Please design the lit band that shows people the robot is working, on its left front corner. It fills a notch between the white shell and the top cover.

Datum: centre plane, the front crest of the shell's top edge, and that edge's height. In mm:
- Notch: from 87 left of centre, round the corner, to 220 behind the crest, measured at its ceiling; its ends lean 4° and widen it downward. The ceiling is 6.5 up, under a cover rim 3 thick.
- Outline at the shell: bow R565, corner R72 centred 124 out and 88 behind, then flank R500, which from 155 behind runs on straight, splaying 0.8° outward to the rear. At the front it leans back 4 over the notch's height.
- One 3.5 × 9.5 tapping screw comes from above, 124 out and 47 behind; its head bears 2.5 over the ceiling.
- A side-emitting LED strip, 1.5 thick, lies 3.4 to 6.9 inside the outline.

Expect knocks and daily wiping. 4,000 a year.

Polycarbonate in a diffusing grade spreads the light of the single LEDs and stands up to knocks. The curved, leaning outline calls for injection moulding.

The section is an L. Its outer wall, 2.8 mm thick measured level and 2.4 mm square to the leaning front, is the lit face and stands 0.3 mm proud of the outline. A 2.5 mm flange runs inward along the top to 7 mm inside the outline. That gives the cover's rim a face to be glued to, and the LED strip a ceiling to stick to, close behind the lit wall and shining at it.

The ends stop 0.3 mm short of the notch at its ceiling and 0.7 mm at the foot, and the lower edge stays 0.3 mm above the shell, so the band drops in without forcing.

A 12 mm wide ear reaches in from the flange to the screw. Its 7.2 mm boss goes 9 mm down from the ceiling, so 7 mm of the screw is in plastic. Its point takes up about 3 mm of that and leaves 4 mm of full thread, enough for a light part that is glued as well.

The part in CadQuery (millimetres):

```python
"""Left light band, in its place on the robot: x to the robot's left, front toward -y, z up from the floor. The brief's datum is at x 0, y -123, z 508."""

from math import cos, radians, sin, tan
import cadquery as cq

THIN = 2.5
DRAFT = 1
PILOT = {2.9: 2.3, 3.5: 2.8, 4.2: 3.4}
SHELL_FOOT, SHELL_TOP, SHELL_CURVES = 285, 508, (14.5, 72, 80, 500, 0.8)
SHELL_FRONT = (-213, -123)
SHELL_HALF = (210, 202)
SHELL_CROWN = 13
BAND_TOP = 514.5
BAND_START = 87
BAND_END = 97
BAND_FLANGE = 7
BAND_SCREW = (124, -76, BAND_TOP + THIN)


def between(ends, z, foot=SHELL_FOOT, top=SHELL_TOP):
    return ends[0] + (ends[1] - ends[0]) * (z - foot) / (top - foot)


def shell_front(z):
    t = between((0, 1), z)
    return between(SHELL_FRONT, z) - 4 * SHELL_CROWN * t * (1 - t)


def shell_plan(z, inset=0, back=190):
    """The left half of the cover seen from above: a bow, a corner and a flank."""
    bow, corner, turn, flank, splay = SHELL_CURVES
    headings = [radians(angle) for angle in (0, bow, turn, 90 - splay)]
    a, b, c = (sin(heading) for heading in headings[1:])
    radii = ((between(SHELL_HALF, z) - corner * (b - a) - flank * (c - b)) / a, corner, flank)
    x, y = 0, shell_front(z) + inset
    outline = cq.Workplane("XY", origin=(0, 0, z)).moveTo(x, y)
    for radius, start, end in zip(radii, headings, headings[1:]):
        r = radius - inset
        middle, last = [
            (x + r * (sin(h) - sin(start)), y + r * (cos(start) - cos(h)))
            for h in ((start + end) / 2, end)
        ]
        outline = outline.threePointArc(middle, last)
        x, y = last
    return outline.lineTo(x + (back - y) * tan(radians(splay)), back).lineTo(0, back).close()


def band_body(inset=0, top=BAND_TOP):
    bottom = SHELL_TOP + 0.3 - (inset > 0)
    wires = [shell_plan(z, inset).val() for z in (bottom, top)]
    return cq.Workplane(obj=cq.Solid.makeLoft(wires, True))


room = cq.Workplane("XY", origin=(BAND_START + 0.3, -140, SHELL_TOP - 10)).box(
    230 - BAND_START, BAND_END - 0.3 + 140, 30, centered=False
)
band = (
    band_body(-0.3)
    .intersect(room)
    .cut(band_body(THIN, BAND_TOP - THIN))
    .cut(shell_plan(BAND_TOP, BAND_FLANGE).extrude(4, both=True))
)

x, y, z = BAND_SCREW
ear = (
    cq.Workplane("XY", origin=(x, y - 13, BAND_TOP - THIN))
    .box(12, 38, THIN, centered=(True, True, False))
    .edges("|Z")
    .fillet(5)
    .intersect(band_body(4, BAND_TOP + 1))
)
boss = cq.Workplane("XY", origin=(x, y, z - THIN - 9)).circle(7.2 / 2).extrude(8, taper=-DRAFT)
pilot = cq.Workplane("XY", origin=BAND_SCREW).circle(PILOT[3.5] / 2).extrude(-15)

result = band.union(ear).union(boss).cut(pilot)
```
